Design the housing for a round car gauge, 20,000 a year. Depths run back from its front rim; x is right and y up from the centre, seen from the front.

- Front: a 0.4 mm metal bezel, 59.2 mm inside, is rolled under a flange at 4.0 mm depth, down to 57 mm diameter.
- A lens carrier with a 55.5 mm flange rests at 2.5 mm. Its skirt is 53.2 mm across.
- Circuit board: 52.6 mm across, rear face at 16.1 mm. Two 2.2 mm screws from behind at (-16.2, 6.8) and (15, -15).
- Motor: 31.5 mm across, centred at (4.2, 4.2), reaching 25.1 mm.
- Button: 3.5 mm at (-15, -13.5), ending at 29.1 mm, which must stand proud.
- Sockets: 11.9 × 4.5 mm at (-19.8, -3.6), upright; 7.9 × 4.5 mm at (-13, 16.5), turned 45°.
- Stand: flat tongue, M3 screws at (±8, -20), entering 4.5 mm.

Loads: 24 N jolt at the centre, held by the stand; 30 N on lens or plug. Cabin, -20 to 70 °C. No mould slides.

Injection-moulded PC-ABS suits the cabin's heat and keeps the housing light. Walls are 1.5 mm with 1° of draft. All openings run along the pull, so the mould needs no slides.

Only the motor needs the full depth, so a bulge covers it with 0.6 mm of air behind. Two 8 mm bosses end level with the bulge, 27.2 mm behind the rim, and give the tongue a flat seat. Their 5 mm deep holes take brass M3 inserts and leave room for the screws' ends. The button stands 1.9 mm proud.

The board lies on two 7.2 mm posts and four 1 mm ribs. Wells in the posts sink the screw heads and leave 2.5 mm of plastic under them.

The flange is 58.8 mm across. Its rear edge has a 0.4 mm radius for the rolled bezel. A 0.5 mm flat at the bottom keeps the gate's mark inside the bezel, but cuts the hook there to 0.3 mm.

CAD program (CadQuery, mm):

```python
"""Case. Seen from the front, x is right and y up; z runs forward, with the front rim at z = 7.5, so a depth in the brief is 7.5 - z."""

from math import cos, radians, sin, tan
import cadquery as cq

DRAFT = 1
WALL, THIN_WALL, ROOT_R = 1.5, 1.2, 0.4
GATE_FLAT = 0.5  # on the rim: the gate's vestige stays inside the rim's circle
BACK_PLAY = 0.5
BOARD_T = 1.6
RIM_Z = 7.5
LEDGE_Z = 5
FLANGE_Z = 3.5
BOARD_FRONT = -7
BOARD_BACK = BOARD_FRONT - BOARD_T
BACK_Z, BULGE_Z = -14.9, -19.7
BEZEL_T = 0.4
CASE_D = 56.6
FLANGE_D = 58.8
MOUTH_D = 55.8
POSTS = [(-16.2, 6.8), (15, -15)]  # at the two board screws
POST_D, WELL_D, POST_END, SCREW_HOLE_D = 7.2, 4.8, 2.5, 2.4
RIB_R, RIB_T, RIB_START = 23.2, 1, 75
FIXING_PITCH, FIXING_Y, FIXING_D = 16, -20, 8  # bosses on the back, for the two screws of a stand or bracket
FIXINGS = [(-FIXING_PITCH / 2, FIXING_Y), (FIXING_PITCH / 2, FIXING_Y)]
INSERT_D = 4
INSERT_L = 4
MOTOR_D = 31.5
MOTOR_OFFSET, MOTOR_TURN = 6, 45  # from the shaft to the middle of its body
MOTOR_AT = (MOTOR_OFFSET * sin(radians(MOTOR_TURN)), MOTOR_OFFSET * cos(radians(MOTOR_TURN)))
SWITCH_AT = (-15, -13.5)
BUTTON_D = 3.5
SOCKETS = [((-19.8, -3.6), 90, (11.9, 4.5)), ((-13, 16.5), 45, (7.9, 4.5))]  # place, turn, body of 2 mm PH headers, 5 and 3 pins


def level(z):
    return cq.Workplane("XY", origin=(0, 0, z))


def circles(part, z, d):
    """The part's round edges of about this diameter at this level."""
    return part.edges("%CIRCLE").filter(lambda e: abs(e.arcCenter().z - z) < 0.01 and abs(2 * e.radius() - d) < 0.5)


def gate_flat(d, z):
    """Plane of the drafted flat at the bottom of a rim that is d across at its parting level z; it faces the axis."""
    return cq.Plane(origin=(0, GATE_FLAT - d / 2, z), xDir=(1, 0, 0), normal=(0, 1, tan(radians(DRAFT))))


bulge_r = MOTOR_D / 2 + 0.6
floor = BACK_Z + WALL

flange = level(RIM_Z).circle(FLANGE_D / 2).extrude(FLANGE_Z - RIM_Z, taper=DRAFT).edges("<Z").fillet(BEZEL_T)
body = level(FLANGE_Z).circle(CASE_D / 2).extrude(BACK_Z - FLANGE_Z, taper=DRAFT).edges("<Z").fillet(2)
# bulge over the motor
bulge = (
    level(BACK_Z)
    .pushPoints([MOTOR_AT])
    .circle(bulge_r + WALL)
    .extrude(BULGE_Z - BACK_Z, taper=DRAFT)
    .edges("<Z")
    .fillet(2)
)
# fixing bosses, level with the bulge
bosses = level(BULGE_Z).pushPoints(FIXINGS).circle(FIXING_D / 2).extrude(BACK_Z - BULGE_Z, taper=-DRAFT)
inserts = level(BULGE_Z).pushPoints(FIXINGS).circle(INSERT_D / 2).extrude(INSERT_L + 1)
case = flange.union(body).union(bulge).union(bosses).cut(inserts)

chamber = level(LEDGE_Z).circle(CASE_D / 2 - WALL).extrude(floor - LEDGE_Z, taper=DRAFT).edges("<Z").fillet(0.6)
motor_room = (
    level(floor)
    .pushPoints([MOTOR_AT])
    .circle(bulge_r)
    .extrude(BULGE_Z - BACK_Z, taper=DRAFT)
    .edges("<Z")
    .fillet(0.6)
)
mouth = level(LEDGE_Z).circle(MOUTH_D / 2).extrude(RIM_Z - LEDGE_Z, taper=-DRAFT)
hollow = chamber.union(motor_room).union(mouth)
case = case.cut(hollow)

# the board lies on two posts and four ribs
posts = level(BOARD_BACK).pushPoints(POSTS).circle(POST_D / 2).extrude(floor - BOARD_BACK, taper=-DRAFT)
case = case.union(posts)
for z, d in ((LEDGE_Z, MOUTH_D), (FLANGE_Z, CASE_D), (floor, POST_D), (BACK_Z, FIXING_D), (BACK_Z, 2 * (bulge_r + WALL))):
    case = circles(case, z, d).fillet(ROOT_R)

rib_l = CASE_D / 2 - THIN_WALL - RIB_R
rib_spread = 2 * (BOARD_BACK - floor) * tan(radians(DRAFT))
rib = (
    level(BOARD_BACK)
    .center(RIB_R + rib_l / 2, 0)
    .rect(rib_l, RIB_T)
    .workplane(offset=floor - BOARD_BACK)
    .rect(rib_l + rib_spread, RIB_T + rib_spread)
    .loft(ruled=True)
)
for i in range(4):
    case = case.union(rib.rotate((0, 0, 0), (0, 0, 1), RIB_START + 90 * i))

# wells for the screw heads
wells = (
    level(BOARD_BACK - POST_END)
    .pushPoints(POSTS)
    .circle(WELL_D / 2)
    .extrude(BACK_Z - BOARD_BACK + POST_END, taper=-DRAFT)
)
case = case.cut(wells)

through = BACK_Z - BOARD_BACK
case = case.cut(level(BOARD_BACK).pushPoints(POSTS).circle(SCREW_HOLE_D / 2).extrude(through))
case = case.cut(level(BOARD_BACK).pushPoints([SWITCH_AT]).circle(BUTTON_D / 2 + BACK_PLAY).extrude(through))
for at, turn, (length, width) in SOCKETS:
    socket = (
        level(BOARD_BACK)
        .rect(length + 2 * BACK_PLAY, width + 2 * BACK_PLAY)
        .extrude(through)
        .edges("|Z")
        .fillet(BACK_PLAY)
        .rotate((0, 0, 0), (0, 0, 1), turn)
        .translate((*at, 0))
    )
    case = case.cut(socket)

case = case.cut(cq.Workplane(gate_flat(FLANGE_D, RIM_Z)).rect(2 * FLANGE_D, 2 * FLANGE_D).extrude(-5))

result = case
```
